Under the tail of our multicopter two thin plastic cowls meet edge to edge on the centre line. They come off together, drawn backward, whenever the batteries are changed. Please design the cover that joins them from outside.

Datum: the centre line, with x measured aft from the rotor centre. The cover may lie anywhere between x = 800 and the tail cap's front edge at x = 1139. The surface climbs toward the tail at about 34° and is curved across. At x = 860 it rises about 14 mm at 86 mm from the middle, and it narrows toward the tail. The body's lines drawing gives the exact shape; the cowls are 3 mm thick and their outer face lies 3.2 mm outside those lines.

The joint sees handling loads and the air flow from ahead. Cooling air has its own outlet in the tail cap. Ten are needed a year.

The cover must fit a surface that curves both ways, and only ten are made a year. I print it in PA12, so the bonding face follows the cowls with a 0.2 mm glue line and no mould is needed.

It runs from x = 860 to 1120, which leaves 19 mm to the tail cap. The base skin is 2 mm thick. Five ribs cross the joint, at 52 mm pitch. Each stands 13 mm higher at the centre line and fades out toward the sides. That puts the depth where the two cowls would otherwise hinge about their seam.

Each rib climbs gently over 44 mm and drops within 8 mm, with the step facing aft, so the air flow meets a ramp. The ribs are solid and have no slits, since the cooling air leaves elsewhere. This makes the part heavier than a hollow one.

The part in build123d (millimetres):

```python
"""Louvres. The ribs under the tail, which also join the side cowls; they are solid, without slits.
x runs aft from the rotor centre, y to the right from the centre line, z up from the ground."""

import math
from bisect import bisect
from functools import cache
from build123d import *

BOND = 0.2  # glue line, or paint gap between lapped skins
SKIN = [(-1880, 0, 552, 552, 552), (-1850, 62, 495, 638, 552), (-1700, 162, 414, 824, 554), (-1400, 276, 342, 1064, 592), (-900, 370, 297, 1306, 735),
        (-450, 402, 308, 1420, 835), (0, 405, 374, 1444, 895), (450, 368, 470, 1408, 935), (800, 284, 622, 1318, 975), (1165, 145, 868, 1188, 1028)]
NOSE_X = SKIN[0][0]
FULLNESS = 0.03  # how far the sections stand outside an ellipse at their shoulders
PANEL_WALL = 3
OVER = -BOND - PANEL_WALL  # depth of the cowls' outer face under the body's lines; less than 0 is outside them
LOUVRE_X, LOUVRE_PITCH, LOUVRES, LOUVRE_H, LOUVRE_HALF = 860, 52, 5, 13, 0.33


def fair(knots, values):
    """A natural cubic spline through the values."""
    n, h = len(knots), [b - a for a, b in zip(knots, knots[1:])]
    bend = [0.0] * n
    for _ in range(60):
        for i in range(1, n - 1):
            turn = (values[i + 1] - values[i]) / h[i] - (values[i] - values[i - 1]) / h[i - 1]
            bend[i] = (6 * turn - h[i - 1] * bend[i - 1] - h[i] * bend[i + 1]) / (2 * (h[i - 1] + h[i]))

    def curve(s):
        i = min(max(bisect(knots, s) - 1, 0), n - 2)
        b = (s - knots[i]) / h[i]
        a = 1 - b
        return a * values[i] + b * values[i + 1] + ((a ** 3 - a) * bend[i] + (b ** 3 - b) * bend[i + 1]) * h[i] ** 2 / 6
    return curve


SKIN_LINES = [fair([math.sqrt(row[0] - NOSE_X) for row in SKIN], [row[k] for row in SKIN]) for k in range(1, 5)]


def skin(s, t):
    """A point of the skin. s: the root of the distance from the nose; t: radians from the keel toward the right side."""
    half, keel, crown, waist = (line(s) for line in SKIN_LINES)
    full, rise, middle = 1 + FULLNESS * math.sin(2 * t) ** 2, -math.cos(t), (crown + keel) / 2
    return Vector(NOSE_X + s * s, half * full * math.sin(t), middle + (crown - middle) * full * rise + (waist - middle) * (1 - rise * rise))


def under(x, t, depth):
    """The point at station x that lies depth under the skin, and the outward normal there."""
    s = math.sqrt(max(x - NOSE_X - depth, 0.1))
    for _ in range(7):
        out = (skin(s, t + 0.001) - skin(s, t - 0.001)).cross(skin(s + 0.01, t) - skin(s - 0.01, t)).normalized()
        point = skin(s, t) - out * depth
        s += (x - point.X) / (2 * s)
    return Vector(x, point.Y, point.Z), out


def stations(depth):
    """Where the skin is lofted through: closer together toward the nose."""
    return [NOSE_X + depth + (0.5 + 1.2 * i) ** 2 for i in range(48)]


def ring_at(x, depth, side=0):
    """The section of the skin at x. It starts away from the side that is wanted."""
    return Wire([Edge.make_spline([under(x, math.pi * (k / 16 - side / 2), depth)[0] for k in range(32)], periodic=True, parameters=list(range(33)))])


@cache
def hull(depth, side=0):
    """The solid whose face lies depth under the skin."""
    return Solid.make_loft([ring_at(x, depth, side) for x in stations(depth)])


def section(x, high):
    arc = [under(x, LOUVRE_HALF * k / 3, OVER - BOND - 2 - high * (1 - (k / 3) ** 2))[0] for k in range(-3, 4)]
    closing = [arc[-1], under(x, LOUVRE_HALF, 5)[0], under(x, -LOUVRE_HALF, 5)[0], arc[0]]
    return Face(Wire([Edge.make_spline(arc, parameters=list(range(7))), *map(Edge.make_line, closing, closing[1:])]))
rises = [(LOUVRE_X + LOUVRE_PITCH * (k + part), high) for k in range(LOUVRES) for part, high in ((0, 0), (0.85, LOUVRE_H))]
with BuildPart() as louvres:
    loft([section(*rise) for rise in rises + [(LOUVRE_X + LOUVRE_PITCH * LOUVRES, 0)]], ruled=True)
    add(hull(OVER - BOND, 1), mode=Mode.SUBTRACT)

result = louvres.part
```
